This shaft takes the drive of a mixer from a belt pulley, through a hollow trunnion, to a pinion. Datum: the pinion's middle.

- Pinion: 20 mm wide, 20 mm bore, held by a 5 mm cross pin.
- Two ball bearings 6002 (15 × 32 × 9 mm): at 48 to 57 mm and 90 to 99 mm. A loose sleeve lies between them. The inner rings turn.
- Pulley: hub from 115.5 to 147.5 mm, 15 mm bore, with a keyway for a 5 × 5 × 25 mm key. A loose spacer fills the gap to the bearing.
- The trunnion's bore round the pinion's side is 25 mm.
- Loads: 14.6 Nm at 360 rpm, 620 N across at the pinion and 260 N at the pulley.
- Pulley and bearings must not shift along the shaft. 20,000 a year.

The pinion overhangs its bearing, so bending decides. At the relief under the first bearing's edge, 14.4 mm in diameter, the moment is up to 620 N × 50 mm = 31 Nm, which gives 106 MPa, reversing with every turn. C45 bar carries that. The shaft is turned, then milled and drilled.

The pinion's end is 20 mm thick and forms a shoulder for the first bearing. The journal is 15.01 mm, because a turning inner ring must be pressed on. Between the bearings it is relieved, so the rings are not forced along its whole length. The pulley's seat is 14.98 mm and slides.

An M6 thread in the end takes one screw, which clamps hub, spacer, both inner rings and sleeve against the shoulder. The shaft ends 0.5 mm inside the hub, so the screw always clamps. The keyway is 3 mm deep.

The part in CadQuery (millimetres):

```python
"""Pinion shaft. The pulley's bolt clamps hub, spacer, sleeve and both inner rings against the shoulder.

z runs along the shaft toward the pulley; the pinion's middle, the brief's datum, lies at z = -106.5.
"""

import cadquery as cq

UPRIGHT_X = 356
BOX_W = 40
OUTER_X = UPRIGHT_X + BOX_W / 2
B6002 = (15, 32, 9, 20.4)
SEAT_OVER = 0.01
RELIEF_W = 2
RELIEF_DEEP = 0.3
DRUM_X = 13
COLLAR_D = 38
MODULE = 5
RING_TEETH = 114
PINION_W = 20
PINION_BORE = 20
PINION_PIN = 5
RING_R = MODULE * RING_TEETH / 2
PLATE_T = 2.5
PLATE_X = -OUTER_X - PLATE_T
PINION_Z = PLATE_X - DRUM_X + RING_R - PINION_W / 2
BEARING_Z = -58.5
SLEEVE_L = 33
BEARING_END = BEARING_Z + 2 * B6002[2] + SLEEVE_L
BELT_Z = 25
PULLEY_HUB_L = 32
PULLEY_SEAT, SHAFT_TAP, SHAFT_DRILL = 14.98, 17, 20
KEY_W = 5
KEY_L = 25
KEY_FLOOR = 4.5
SHAFT_END = BELT_Z + PULLEY_HUB_L / 2 - 0.5


def turned(*outline):
    """A round piece from its (radius, z) outline."""
    return cq.Workplane("XZ").polyline(outline).close().revolve(360, (0, 0, 0), (0, 1, 0))


def ring(outside, bore, length):
    return cq.Workplane("XY").circle(outside / 2).circle(bore / 2).extrude(length)


def drilled(d, depth, tap, tap_depth):
    """A blind hole, tapped or reamed, from z = 0 down."""
    return turned((0, 0), (tap / 2, 0), (tap / 2, -tap_depth), (d / 2, -tap_depth), (d / 2, -depth), (0, -depth - 0.3 * d))


JOURNAL_R = (B6002[0] + SEAT_OVER) / 2
SHAFT_OUT = [(PINION_BORE / 2 - 0.01, PINION_Z), (PINION_BORE / 2 - 0.01, BEARING_Z), (JOURNAL_R, BEARING_Z), (JOURNAL_R, BEARING_END),
             (PULLEY_SEAT / 2, BEARING_END + RELIEF_W), (PULLEY_SEAT / 2, SHAFT_END - 0.5), (PULLEY_SEAT / 2 - 0.5, SHAFT_END)]
SHAFT_RELIEF, SHAFT_RELIEFS = B6002[0] - 2 * RELIEF_DEEP, [(BEARING_Z, RELIEF_W), (BEARING_Z + B6002[2] + RELIEF_W, SLEEVE_L - 2 * RELIEF_W)]
KEY = cq.Plane(origin=(KEY_FLOOR, 0, BELT_Z), xDir=(0, 0, 1), normal=(1, 0, 0))


def make_key():
    return cq.Workplane(KEY).slot2D(KEY_L, KEY_W).extrude(KEY_W)


shaft = turned((0, PINION_Z), *SHAFT_OUT, (0, SHAFT_END))
for z, width in SHAFT_RELIEFS:
    shaft = shaft.cut(ring(COLLAR_D, SHAFT_RELIEF, width).translate((0, 0, z)))
shaft = shaft.cut(make_key())
shaft = shaft.cut(drilled(5, SHAFT_DRILL, 6, SHAFT_TAP).translate((0, 0, SHAFT_END)))
pin_hole = (
    cq.Workplane("XZ", origin=(0, 0, PINION_Z + PINION_W / 2))
    .circle(PINION_PIN / 2)
    .extrude(PINION_BORE, both=True)
)

result = shaft.cut(pin_hole)
```
